- A front trim for each end of a warehouse shuttle. It closes the gap between floor plate and cover, and lets a status light show through.
- Datum: the floor plate's top, and the foremost point of its edge. That edge is an arc of 1,890 mm radius with 40 mm corners, running into sides 904 mm apart.
- The floor is 4 mm thick. Its front edge has three notches, 32 mm wide and 2.4 mm deep, at the middle and 7.5° to each side along the arc.
- The cover's lower edge is 48 mm above the floor.
- Side plates stand outside the band's two ends, each with M5 threads 114 and 126 mm behind the front, 38 mm up.
- An LED strip, about 640 mm long, is stuck to the back, from 8 to 42 mm up.
- Hands and boots touch it. 1,200 a year.

This is a long curved strip with a light behind it, so I cut it flat from 2 mm 5052 sheet by laser and roll it to the floor's outline. 5052 takes the 40 mm corners easily, and at 1,200 a year a punch tool for the light holes isn't needed. 

The band is 47 mm high, which leaves 1 mm under the cover. The light shows through 135 square holes of 4 mm, in three rows of 45 at 14 mm pitch. The rows lie 14, 25 and 36 mm up, all in front of the LED strip, and at least 6 mm of metal stays between holes.

Two screws at each end hold it to the side plates. That leaves a long free front, so three tabs, 30 mm wide, drop into the floor's notches. A boot low on the band then pushes them against the floor rather than denting the band. The upper edge has no such backing, and a hard kick there can still bend it in. Edges that a hand meets, including the holes' outer ones, are broken 0.3 mm.

The model, in build123d:

```python
"""Light band. The floor's top lies at z = 52, and the foremost point of its edge at x = 0, y = 678; the front faces +y."""

import math
from collections import defaultdict, namedtuple
from build123d import *

X = Vector(1, 0, 0)
Z = Vector(0, 0, 1)
EDGE_BREAK = 0.3  # on the cut edges that a hand meets
FLOOR_T = 4
FLOOR_TOP = 52
SIDE_IN = 452
NOSE_Y = 688
NOSE_R = 1900
NOSE_CENTRE = NOSE_Y - NOSE_R
BAND_TABS, BAND_TAB_W = (-7.5, 0, 7.5), 30  # angles along the nose at which the floor backs the band
BAND_T, BAND_R, BAND_CORNER_R, BAND_FLAT, BAND_TOP, BAND_FROM = 2, 1890, 40, 3, 99, 545
DOT, DOT_PITCH, DOT_COLUMNS, DOT_Z = 4, 14, 45, (66, 77, 88)
CAP, BUTTON, SUNK, HEX, GRUB = "ISO4762", "ISO7380", "ISO10642", "ISO4017", "ISO4026"
SCREW_TITLE = {CAP: "Cap screw", BUTTON: "Button screw", SUNK: "Countersunk screw", HEX: "Hexagon bolt", GRUB: "Set screw"}
PITCH = {3: 0.5, 4: 0.7, 5: 0.8, 6: 1, 8: 1.25, 10: 1.5, 12: 1.75}
TAP_DRILL = {3: 2.5, 4: 3.3, 5: 4.2, 6: 5, 8: 6.8, 10: 8.5, 12: 10.2}
CLEARANCE = {3: 3.4, 4: 4.5, 5: 5.5, 6: 6.6, 8: 9, 10: 11, 12: 13}
COUNTERSINK = {3: 6.8, 4: 9}
Bore = namedtuple("Bore", "at way d depth through thread tapped sink reamed", defaults=(True, 0, 0, 0, False))


class Screws(namedtuple("Screws", "kind size length heads way grip")):
    """Like screws that go in side by side: where their heads bear, the way that they point, and the thickness that they clamp."""

    @property
    def name(self):
        """The shuttle's screws come with a polyamide patch on the thread, DIN 267-28."""
        return f"{SCREW_TITLE[self.kind]} M{self.size}x{self.length}" + ", locking patch" * (self.kind != HEX)

    def mirrored(self, sx, sy=1):
        flip = lambda v: Vector(sx * v.X, sy * v.Y, v.Z)
        return self._replace(heads=[flip(Vector(p)) for p in self.heads], way=flip(self.way))

    def moved(self, frame):
        return self._replace(heads=[point(frame, p) for p in self.heads], way=heading(frame, self.way))

    def clear(self, depth=None, start=0):
        """Their clearance holes, in a piece that begins start under the heads."""
        sink = COUNTERSINK[self.size] if self.kind == SUNK and not start else 0
        return [Bore(Vector(p) + self.way * start, self.way, CLEARANCE[self.size], depth or self.grip, sink=sink) for p in self.heads]

    def tap(self, through=None):
        """Their tapped holes: through a wall of that thickness, or blind with room under the tip."""
        pitch = PITCH[self.size]
        tapped = through or math.ceil(self.length - self.grip + 1.5 * pitch)
        depth = through or math.ceil(tapped + 2.5 * pitch)
        return [Bore(Vector(p) + self.way * self.grip, self.way, TAP_DRILL[self.size], depth, bool(through), self.size, tapped) for p in self.heads]


def point(frame, p):
    return (frame * Pos(Vector(p))).position


def heading(frame, way):
    return point(frame, way) - frame.position


def polar(radius, angle):
    return Vector(radius * math.cos(math.radians(angle)), radius * math.sin(math.radians(angle)))


def both(screws):
    """The screws and their mirror images across the shuttle's middle."""
    return [screws, screws.mirrored(-1)]


BAND_SCREWS = Screws(BUTTON, 5, 10, [(SIDE_IN - BAND_T, BAND_FROM + y, 90) for y in (7, 19)], X, BAND_T)
FROM_BASE = (Align.CENTER, Align.CENTER, Align.MIN)
CUT = Mode.SUBTRACT


def across_y(y):
    """The sketch plane at that y, with x to the right and z up; extrude by a negative amount to go toward +y."""
    return Plane.XZ.offset(-y)


def break_sheet_edges(sheet, t):
    """Chamfers the open part where the cut faces of a sheet, t thick, meet its two sides."""
    cut = sheet.faces().filter_by(GeomType.PLANE).filter_by(lambda face: 2 * face.area / face.outer_wire().length < t)
    chamfer(cut.edges().filter_by(lambda edge: abs(edge.length - t) > 0.01), EDGE_BREAK)


def drill(holes):
    """Cuts holes into the open part; threads are drawn at their major diameter."""
    alike = defaultdict(list)
    for hole in holes:
        alike[hole[2:]].append(Plane(hole.at, z_dir=hole.way))
    for sizes, planes in alike.items():
        hole = Bore(None, None, *sizes)
        with Locations(*planes):
            if hole.thread:
                Cylinder(hole.thread / 2, hole.tapped, align=FROM_BASE, mode=CUT)
            if hole.depth > hole.tapped:
                Cylinder(hole.d / 2, hole.depth, align=FROM_BASE, mode=CUT)
            if hole.sink:
                Cone(hole.sink / 2, hole.d / 2, (hole.sink - hole.d) / 2, align=FROM_BASE, mode=CUT)


BAND_REACH = math.hypot(BAND_R - BAND_CORNER_R, BAND_FLAT)
BAND_ANGLE = math.degrees(math.asin((SIDE_IN - BAND_CORNER_R) / BAND_REACH) - math.atan2(BAND_FLAT, BAND_R - BAND_CORNER_R))
BAND_CORNER = Vector(SIDE_IN - BAND_CORNER_R, NOSE_CENTRE + math.sqrt(BAND_REACH**2 - (SIDE_IN - BAND_CORNER_R) ** 2))


def band_plan(inset, back):
    """The area inside the light band, from y = back to the nose."""
    nose = lambda angle: Vector(0, NOSE_CENTRE) + polar(BAND_R - inset, 90 - angle)
    corner = lambda angle: BAND_CORNER + polar(BAND_CORNER_R - inset, angle)
    with BuildSketch() as plan:
        with BuildLine() as edge:
            ThreePointArc(nose(-BAND_ANGLE), nose(0), nose(BAND_ANGLE))
            side = [Line(nose(BAND_ANGLE), corner(90 - BAND_ANGLE)), ThreePointArc(corner(90 - BAND_ANGLE), corner(45), corner(0)), Line(corner(0), (SIDE_IN - inset, back))]
            mirror(side, about=Plane.YZ)
            Line((SIDE_IN - inset, back), (inset - SIDE_IN, back))
        make_face()
    return plan.sketch


BAND_TAB_SEATS = [Pos(0, NOSE_CENTRE) * Rot(0, 0, angle) * Pos(0, BAND_R) for angle in BAND_TABS]
DOT_ANGLES = [math.degrees((k - (DOT_COLUMNS - 1) / 2) * DOT_PITCH / BAND_R) for k in range(DOT_COLUMNS)]

with BuildPart() as dot:
    Box(DOT, 3 * BAND_T, DOT)
    with BuildSketch(across_y(-EDGE_BREAK)):
        Rectangle(DOT, DOT)
    extrude(amount=-BAND_T, taper=-45)  # its broken edge, on the outside
with BuildPart() as band:
    with BuildSketch() as plan:
        add(band_plan(0, BAND_FROM))
        add(band_plan(BAND_T, BAND_FROM - 1), mode=CUT)
    with BuildSketch(Plane.XY.offset(FLOOR_TOP)) as tabs:
        with Locations(*BAND_TAB_SEATS):
            Rectangle(BAND_TAB_W, 3 * BAND_T)
        add(plan.sketch, mode=Mode.INTERSECT)
    extrude(Pos(0, 0, FLOOR_TOP) * plan.sketch, amount=BAND_TOP - FLOOR_TOP, dir=Z)
    extrude(tabs.sketch, amount=FLOOR_T, dir=-Z)
    break_sheet_edges(band, BAND_T)
    with Locations(*[Pos(0, NOSE_CENTRE, z) * Rot(0, 0, angle) * Pos(0, BAND_R, 0) for angle in DOT_ANGLES for z in DOT_Z]):
        add(dot.part, mode=CUT)  # the light shines through these
    drill([h for s in both(BAND_SCREWS) for h in s.clear()])

result = band.part
```
